A holder for the filters in the lid of a vacuum cleaner's dirt bin; the owner pulls it out to wash or change them.

Datum: the lid's lower edge, upward positive.

- Recess in the lid: 96 x 46 mm, corners 2 mm. Its air outlet, 66 mm wide in the middle of the long front wall, and three ribs along its roof, 24 mm apart, begin at +2.2 mm. The ribs run forward from the back wall and end 8.8 mm short of the front one.
- Contents, from below: mesh 92 x 42 x 0.5, foam 92.4 x 42.4 x 2, pleated filter 92.4 x 42.4 x 7.2.
- Air flows upward; suction of up to 4 kPa above the filters.
- No dust may pass round the filters or round the holder.
- It should take little of the bin's room below the lid.
- Held and removed by hand, without tools or loose fasteners.
- Household dust, tap water.
- 50,000 a year.

One soft part can hold, seal and release by hand, so I mould the frame in TPE and need neither clip nor gasket.

Its upper rim is 0.3 mm larger than the recess on every side and is squeezed into it. The rim is meant to stop at +2.2 mm, below the outlet and against the ribs. Frame and clogged filters would together be pulled up with 0.096 x 0.046 x 4,000 = 18 N. The ribs take the filters' share of 16 N, and the other 2 N press the frame home; the squeeze only has to carry its weight.

The ribs meet only the back of the rim. With nothing to stop its front, a thumb that pushes it 2.2 mm too far would lift the seal into the outlet, so that dust passes round the frame. Three posts on the front of the rim therefore rise 6 mm, to 0.2 mm under the recess's roof at +8.4 mm. They are 3 mm wide and 1.8 mm thick. In TPE of 70 Shore A, with a modulus of about 5.5 N/mm², each gives 1 mm under 3 x 1.8 x 5.5 / 6 = 5 N. A push of 15 N, shared by all three, so lifts the front by 1.2 mm and leaves 1 mm of the rim's 2.2 mm sealing below the outlet. But the soft frame spreads a thumb's push badly, and a single post, with a second moment of area of 3 x 1.8³ / 12 = 1.46 mm⁴, folds at 4 x π² x 5.5 x 1.46 / 6² = 9 N at most. A thumb right under one post, or a harder one anywhere along the front, can therefore still open the seal, but the posts press the front down again when it lets go.

The posts take 9 of the outlet's 66 mm. They stand in line with the ribs, so a frame put in back to front meets the ribs with its posts and can't be pushed home. The ribs themselves must not run on to the wall, as the outer quarters of the filter would then keep only 8 mm of the outlet each; the 7 mm left between ribs and posts let their air cross to the middle.

The body hangs 9 mm below the lid's edge. With a 1.5 mm floor this leaves 9.7 mm, exactly the height of the three layers, so the ribs keep them down. The cavity is 92.2 x 42.2 mm at its mouth, slightly smaller than foam and pleats, and grips their edges against bypass.

Eight windows of 20.5 x 18.5 mm open about 30 cm² of the floor. Bars of 2 mm between them carry the mesh.

The part in FreeCAD (millimetres):

```python
"""Filter frame. Heights count from the floor under the cleaner; the lid's lower edge lies at z = 52."""

import math

import FreeCAD as App
import Part
from FreeCAD import Vector

DRAFT = 0.6  # degrees
BIN_FRONT = -54
LID_Z = 52
LID_WALL = 3.2
FILTER_HALF, FILTER_BACK, FILTER_Z = 48, -103.2, 43
OUTLET_Z = (54.2, 60.2)


def rect(x0, x1, y0, y1, z, radius=0):
    """A closed wire at height z, with rounded corners if a radius is given."""
    if not radius:
        corners = [Vector(x0, y0, z), Vector(x1, y0, z), Vector(x1, y1, z), Vector(x0, y1, z)]
        return Part.makePolygon(corners + corners[:1])
    r = radius
    up = Vector(0, 0, 1)
    return Part.Wire([
        Part.makeLine(Vector(x0 + r, y0, z), Vector(x1 - r, y0, z)),
        Part.makeCircle(r, Vector(x1 - r, y0 + r, z), up, 270, 360),
        Part.makeLine(Vector(x1, y0 + r, z), Vector(x1, y1 - r, z)),
        Part.makeCircle(r, Vector(x1 - r, y1 - r, z), up, 0, 90),
        Part.makeLine(Vector(x1 - r, y1, z), Vector(x0 + r, y1, z)),
        Part.makeCircle(r, Vector(x0 + r, y1 - r, z), up, 90, 180),
        Part.makeLine(Vector(x0, y1 - r, z), Vector(x0, y0 + r, z)),
        Part.makeCircle(r, Vector(x0 + r, y0 + r, z), up, 180, 270),
    ])


def drafted(bounds, z0, z1, radius=0, draft=DRAFT):
    """The rectangle extruded from z0 to z1, narrowing on the way."""
    x0, x1, y0, y1 = bounds
    start = rect(x0, x1, y0, y1, z0, radius)
    if not draft:
        return Part.Face(start).extrude(Vector(0, 0, z1 - z0))
    d = abs(z1 - z0) * math.tan(math.radians(draft))
    end = rect(x0 + d, x1 - d, y0 + d, y1 - d, z1, radius - d if radius else 0)
    return Part.makeLoft([start, end], True, True)


def plenum(grow):
    return (-FILTER_HALF - grow, FILTER_HALF + grow, FILTER_BACK - grow, BIN_FRONT - LID_WALL + grow)


floor = FILTER_Z + 1.5
frame = drafted(plenum(-0.4), LID_Z, FILTER_Z, 2)
frame = frame.fuse(drafted(plenum(0.3), LID_Z, OUTLET_Z[0], 2, 0))  # squeezed into the lid
frame = frame.cut(drafted(plenum(-1.9), OUTLET_Z[0], floor, 2))

posts = [
    drafted((x - 1.5, x + 1.5, BIN_FRONT - LID_WALL - 1.8, BIN_FRONT - LID_WALL), OUTLET_Z[0], OUTLET_Z[1])
    for x in (-24, 0, 24)
]
frame = frame.multiFuse(posts)  # stop the rim's front against the recess's roof

middle = (FILTER_BACK + BIN_FRONT - LID_WALL) / 2
for i in range(4):
    for j in range(2):
        x = (i - 1.5) * 22.5
        y = middle + (j - 0.5) * 20.5
        window = (x - 20.5 / 2, x + 20.5 / 2, y - 18.5 / 2, y + 18.5 / 2)
        frame = frame.cut(drafted(window, FILTER_Z, floor, 1.5, 0))

result = frame.removeSplitter()
Part.show(result)
```
